Two shafts in a lock cylinder, one from each end, must be kept from pulling out of the housing. 400,000 retainers a year, two per cylinder. Each shaft is Ø12.95 in a Ø13 bore and has a groove Ø11.8, 0.9 wide, just outside the bore's inner end. Between the housing's face and the turning cam there is 1.0 mm along the axis; the shaft wants 0.07 of end play there. The surrounding barrel is Ø17. The retainer turns with its shaft and must not creep round it, because one shaft is slotted across and a free end could drop into the slot. Both shafts offer a recess at one side, at least 1.3 mm to each side of the centre line at the groove's floor; the shallower one has a round bottom 5.0 from the axis. It goes on from the side, by hand. The load is a pull on key or knob, in grease.

An open ring pushed on sideways suits the access, and one stroke of a press makes it from hard spring strip. At 0.8 mm thick it fits the 0.9 mm groove and leaves 0.2 mm in the gap, enough for the end play and clearance to the cam.

The inside is Ø11.6, so it grips the Ø11.8 groove floor. The arms reach past the middle to a mouth of 11.1 mm, which must spring open by 0.7 mm to pass the groove and then holds the clip on. The outside is Ø14.6, so 0.8 mm overlaps the housing's face beside the bore.

A rounded tooth, 2.5 mm wide, points inwards opposite the mouth and reaches to 5.25 mm from the axis. It sits in the shaft's recess and stops the ring from creeping. Tips and tooth roots have 0.5 mm radii, for the punch and against cracks.

The part in CadQuery (millimetres):

```python
"""Clip."""

import cadquery as cq

BORE_D = 13
GROOVE_D = 11.8
CLIP_D, CLIP_T, CLIP_MOUTH, CLIP_CORNER = 14.6, 0.8, 11.1, 0.5
CLIP_BORE = GROOVE_D - 0.2  # free size: the clip grips the groove's floor
TOOTH_D = 2.5

tooth = cq.Workplane("XY").center(0, BORE_D / 2).circle(TOOTH_D / 2).extrude(CLIP_T)
bore = cq.Workplane("XY").circle(CLIP_BORE / 2).extrude(CLIP_T).cut(tooth)
mouth = cq.Workplane("XY").center(0, -CLIP_D / 2).rect(CLIP_MOUTH, CLIP_D).extrude(CLIP_T)

clip = (
    cq.Workplane("XY")
    .circle(CLIP_D / 2)
    .extrude(CLIP_T)
    .cut(bore)
    .cut(mouth)
)
clip = clip.edges("|Z").edges("<Y").fillet(CLIP_CORNER)  # tips of the arms
clip = clip.edges("|Z").edges(">Y").fillet(CLIP_CORNER)  # root of the tooth

result = clip
```
